A robot finger's forked first segment swings 81° about a fixed knuckle base on this part. The fork is 14.8 mm wide outside and 11.6 mm inside, with 3.00 mm holes and a seat 4.8 mm across and 0.4 mm deep in each outer face. Between its cheeks the base holds two plain bronze bushes of 3.00 mm bore and 2 mm length, their outer ends 5.7 mm from the middle. With a load hung from the finger, the joint carries up to 300 N across the axis. The thin cheeks must not spread, the motion must take place in the bushes and not in the aluminium fork, and the joint must come apart for repair. The yearly need is 2,000, four to a hand.

To make the bushes do the running, the axle has to turn with the fork. One end therefore has a land 1 mm long and 3.02 mm across, pressed into a cheek. The rest is 2.97 mm, so it slides through the other cheek and both bushes and runs with 0.03 mm of play.

It is 14.0 mm long and ends level with the two sunk seats. M2 threads 4.8 mm deep in both ends take low-head screws, whose heads hold the cheeks from spreading. A 1.6 mm pilot bore runs right through between the threads.

The bore costs little strength. Half the load, 150 N, acts about 1.7 mm from the cheek's support, and the threaded tube has a section modulus of 2.0 mm³: about 130 MPa. I turn it from 420, then harden and grind it for wear in the bronze.

The model, in FreeCAD:

```python
"""Knuckle axle."""

import FreeCAD as App
import Part
from FreeCAD import Vector

PIN_OVER = 0.02                   # the pressed land is this much over its hole in the fork
AXLE_D = 3
JOURNAL_D = AXLE_D - 0.03         # of all that runs in a 3 mm bush
AXLE_LAND, AXLE_THREAD = 1, 4.8   # the axle's end that is pressed into its fork; the depth of its two threads
LEAD_IN = 0.3
HEAD_SINK = 0.4
PITCHES = {2: 0.4, 2.5: 0.45, 3: 0.5, 4: 0.7, 8: 0.5}
KNUCKLE_W = 14.8


def turn(profile):
    """Revolves corners (radius, z) about the z axis."""
    points = [Vector(r, 0, z) for r, z in profile]
    face = Part.Face(Part.makePolygon(points + points[:1]))
    return face.revolve(Vector(0, 0, 0), Vector(0, 0, 1), 360)


def axle_profile(width):
    """From its nose at z = 0 to the land that is pressed into the fork, so that the axle turns with the fork and runs in the bushes. Tapped M2 from each end."""
    r, land, drilled, end = JOURNAL_D / 2, (AXLE_D + PIN_OVER) / 2, 1 - PITCHES[2] / 2, width - 2 * HEAD_SINK
    return [(1, 0), (r - 0.2, 0), (r, LEAD_IN), (r, end - AXLE_LAND), (land, end - AXLE_LAND), (land, end),
            (1, end), (1, end - AXLE_THREAD), (drilled, end - AXLE_THREAD), (drilled, AXLE_THREAD), (1, AXLE_THREAD)]


width = KNUCKLE_W

result = turn(axle_profile(width))
Part.show(result)
```
